Outer insulator for a 400 V, 455 A terminal on top of an oil-filled transformer, in the 1 kV 630 A bushing size.

- Heights count from the top of the metal plate it stands on.
- Plate: 8 thick, hole 45. This part must centre itself in the hole.
- Gasket on the plate: 60 inside, 78 outside, 5 thick, squeezed to 4. It must not creep inward under load.
- Stem: copper, 20 across, straight through the middle.
- On top: a rubber seal 50 across, then a cap. The seal's face is wanted at height 61.
- The stem's nut clamps the whole stack with 5 kN.
- Neighbouring terminals stand 105 or 145 away.
- Rain and dirt outside, -25 to 40 °C; hot oil round the stem.
- Three on each transformer, 1,200 a year.

At 400 V the rain matters more than the voltage, so the shape is a short, squat body with one shed.

- **Shed 80 across:** it shelters the waist beneath it, 48 across. The surface path from foot to top comes to about 80 mm within a height of 57.
- **Foot 79 across:** it covers the gasket fully and spreads the 5 kN over 1,950 mm², or 2.6 MPa on the rubber.
- **Step 58 across inside the gasket:** it keeps the rubber from creeping inward. It ends 0.5 above the plate, so the clamping force stays on the gasket and porcelain never meets metal there.
- **Spigot 43 across, 6 deep:** it centres the part in the 45 hole with 1 of play all round for firing shrinkage. The bore of 23 gives the stem 1.5.
- **Strength:** the waist carries 5,000 / 1,390 = 3.6 MPa in compression, which porcelain bears easily.
- **Process:** every face is round, so it is turned, then glazed and fired.

CAD program (OpenSCAD, mm):

```openscad
// LV porcelain.

$fn = 180;

SQUEEZED = 0.8;
GASKET_T = 5;
GASKET_GAP = GASKET_T * SQUEEZED;
SEAL_STOP = 0.5;  // a step in the porcelain holds a seal in its place, and stops this short of the other face
LV_TOP = 61;
LV_SHED_DROP = 17;
LV_FOOT_R = 39.5;
LV_WAIST_R = 25;
LV_SHED_R = 40;
LV_STEP_R = 29;
LV_SPIGOT_R = 21.5;
LV_BORE_R = 11.5;

function unit(v) = v / norm(v);

// The arc of radius r that rounds the corner p between its neighbours a and b.
function fillet(a, p, b, r) =
    let (
        u = unit(a - p),
        v = unit(b - p),
        half = acos(u * v) / 2,
        centre = p + unit(u + v) * r / sin(half),
        from = p + u * r / tan(half) - centre,
        start = atan2(from.y, from.x),
        sweep = (180 - 2 * half) * sign(cross(p - a, b - p)),
        steps = ceil($fn * abs(sweep) / 360)
    )
    [for (i = [0 : steps]) centre + r * [cos(start + sweep * i / steps), sin(start + sweep * i / steps)]];

// Corners are [x, y], or [x, y, fillet radius].
module outline(corners) {
    n = len(corners);
    xy = [for (corner = corners) [corner[0], corner[1]]];
    polygon([
        for (i = [0 : n - 1])
            each len(corners[i]) == 3
                ? fillet(xy[(i + n - 1) % n], xy[i], xy[(i + 1) % n], corners[i][2])
                : [xy[i]]
    ]);
}

module turned(profile) {
    rotate_extrude() outline(profile);
}

function lv_porcelain_profile(top) =
    let (shed = top - LV_SHED_DROP)
    [
        [LV_BORE_R, -6],
        [LV_SPIGOT_R, -6, 1],
        [LV_SPIGOT_R, SEAL_STOP],
        [LV_STEP_R, SEAL_STOP, 1],
        [LV_STEP_R, GASKET_GAP],
        [LV_FOOT_R, GASKET_GAP, 1],
        [LV_FOOT_R, 0.3 * top, 6],
        [LV_WAIST_R - 1, shed, 1.5],
        [LV_SHED_R, shed, 3],
        [LV_SHED_R, shed + 6.5, 3.5],
        [LV_WAIST_R + 1, shed + 11, 4],
        [LV_WAIST_R + 1, top, 1],
        [LV_BORE_R, top]
    ];

turned(lv_porcelain_profile(LV_TOP));
```
